This part shuts the underside of an air ejector built into a vacuum lifter's body, and lets chamber air in to its non-return flaps.

Datum: body centre, x right, y rear, mm.
1. Above it lies a 1 mm nitrile gasket with outline (-130, 0), (-93, 0), (-93, -20), (-7, -20), (-7, 78), (-53, 78), (-53, 155), (-130, 155), corners R6.
2. The gasket has six flaps, 11 wide in x, centred at x -41, -63, -85. They reach from y 18 to 32.5 and from 45.5 to 60, and must be carried against 75 kPa when shut.
3. M3 threads in the body: x -13, -52, -96 at y 28, 72; x -30, -74, -124 at y 6, 50; x -87, -52, -13 at y -14; x -124, -62 at y 106, 149; (-103, 149).
4. Feed air at 0.6 MPa pushes down on about 1,100 mm2. Chamber vacuum of up to 75 kPa adds its pull over about 8,500 mm2: the feed passages, stages and muffler.
5. A plate lies 3.7 below the gasket; nothing may touch it. Air lanes in its top, 12 wide and 6 deep, run along y at x -12.5, -37.5, -62.5, -87.5 and -112.5, and bring the chamber's air in under the flaps.
6. Suction flow is 6.7 l/s. Yearly need: 100.

With 3.7 mm of room, this is a flat sheet with flush screws. I take 3 mm 5052-H32, cut by laser and then countersunk from below, which leaves 0.7 to the plate underneath.

The feed pushes with about 1,100 x 0.6 = 660 N, and the vacuum adds up to 8,500 x 0.075 = 640 N. That makes 1,300 N, or 65 N on average for each of the twenty M3 screws. Their 6.9 countersinks go 1.75 deep, so a 1.25 land stays round each 3.4 hole.

Under each flap I cut two slots of 3 x 10 with a 2 bar between them. One wide opening would let the soft flap sag into it; the bar cuts its span from 8 to 3. The slots' 8 x 10 overall size leaves the 11 wide flap 1.5 of seat at each side. Twelve slots of 28 mm2 give 337 mm2, so 6.7 l/s passes at about 20 m/s.

The outline follows the gasket, so every edge of it is backed.

The model, in CadQuery:

```python
"""Ejector cover."""

import cadquery as cq

CLEARANCE = {3: 3.4, 4: 4.5, 6: 6.6}
COUNTERSINK = {3: 6.9, 4: 9.2}  # for ISO 10642 heads
INSIDE_R = 6
EJECTOR_Y = 39
ROW_PITCH = 22
SEAT_X = -34
ROOM_W = 14
ROOM_WALL = 8
COVER_OUTLINE = [(-130, 0), (-93, 0), (-93, -20), (-7, -20), (-7, 78), (-53, 78), (-53, 155), (-130, 155)]
COVER_EDGE_SCREWS = [(x, -14) for x in (-87, -52, -13)] + [(x, y) for x in (-124, -62) for y in (106, 149)] + [(-103, 149)]
COVER_T = 3
FLAP_OFFSET = 13
FLAP_PORT_L, FLAP_PORT_W, FLAP_BAR = 10, 3, 2  # two slots under each flap; the bar between them carries it
NOZZLES = 4  # the drive nozzle and three diffusers
STAGES_X = [SEAT_X - ROOM_W / 2 - i * (ROOM_W + ROOM_WALL) for i in range(NOZZLES - 1)]
WALLS_X = [x + (ROOM_W + ROOM_WALL) / 2 for x in STAGES_X] + [STAGES_X[-1] - (ROOM_W + ROOM_WALL) / 2]
SCREW_COLUMNS = [max(x for x, y in COVER_EDGE_SCREWS), *WALLS_X, min(x for x, y in COVER_EDGE_SCREWS)]
COVER_SCREWS = [(x, EJECTOR_Y + (j - i % 2 - 0.5) * ROW_PITCH) for i, x in enumerate(SCREW_COLUMNS) for j in (0, 2)] + COVER_EDGE_SCREWS
FLAPS = [(x, side) for x in STAGES_X for side in (-1, 1)]
FLAP_PORTS = [
    (x + end * (FLAP_PORT_W + FLAP_BAR) / 2, EJECTOR_Y + side * FLAP_OFFSET)
    for x, side in FLAPS
    for end in (-1, 1)
]

cover = cq.Workplane("XY").polyline(COVER_OUTLINE).close().extrude(COVER_T).edges("|Z").fillet(INSIDE_R)

flap_ports = cq.Workplane("XY").pushPoints(FLAP_PORTS).slot2D(FLAP_PORT_L, FLAP_PORT_W, 90).extrude(COVER_T)
cover = cover.cut(flap_ports)

# countersunk from below, where the workplane's y points to -y
cover = (
    cover.faces("<Z")
    .workplane(origin=(0, 0, 0))
    .pushPoints([(x, -y) for x, y in COVER_SCREWS])
    .cskHole(CLEARANCE[3], COUNTERSINK[3], 90)
)

result = cover
```
